Two guide links steer each moving part of a heated mould, one on either side of the machine. This cross shaft joins a pair of links so that they swing together, and it also has to level the mould part once everything is hot.

- It turns in two plain bushes of 12 mm bore, in a tube 129.8 mm long.
- The links' inner faces are 132 mm apart. Each link is 10 mm thick and clamps on a 10 mm bore.
- Up to 200 N in each link, swinging through as much as 70°.
- With the clamps slackened, it must change both links' effective length by at least 1 mm in total, from outside and with a hand tool.
- Damp, warm surroundings; 20 a year.

The adjustment is built into the shaft. Its 10 mm ends are offset 0.6 mm from the body, both the same way. Half a turn in the slackened clamps moves the links by 1.2 mm, and both sides move together. Inside its chamfer the body keeps a flat shoulder, 0.1 mm wide at the narrowest point and 1.3 mm opposite, where the links seat.

I turn it from 303, which machines cleanly and stands damp, and mill the eccentric seats. The body is then ground to 11.96 mm for the bushes. It is 132 mm long, just over the tube with the bush flanges. Each end is 10 mm long, the width of a link.

At the root of an end, 200 N × 5 mm is 1 N m, or about 10 MPa. One end has a slot 1.6 mm wide and 2 mm deep for a screwdriver.

The model, in FreeCAD:

```python
"""Guide shaft, along z. Its ends lie toward +x; the one at -z has a slot for a screwdriver."""

import FreeCAD as App
import Part
from FreeCAD import Vector

LEAD_IN = 0.3
SHAFT_BODY, SHAFT_D, SHAFT_PLAY = 12, 10, 0.04
SHAFT_THROW = 0.6
SHAFT_SLOT = (1.6, 2)
LINK_Y = 66
LINK_T = 10

rods = []
for x, d, half in ((0, SHAFT_BODY, LINK_Y), (SHAFT_THROW, SHAFT_D, LINK_Y + LINK_T)):
    rod = Part.makeCylinder((d - SHAFT_PLAY) / 2, 2 * half, Vector(x, 0, -half))
    rims = [e for e in rod.Edges if isinstance(e.Curve, Part.Circle)]
    rods.append(rod.makeChamfer(LEAD_IN, rims))
shaft = rods[0].fuse(rods[1]).removeSplitter()

slot_w, slot_depth = SHAFT_SLOT
slot = Part.makeBox(
    SHAFT_D, slot_w, slot_depth,
    Vector(SHAFT_THROW - SHAFT_D / 2, -slot_w / 2, -LINK_Y - LINK_T),
)
shaft = shaft.cut(slot)

result = shaft
Part.show(result)
```
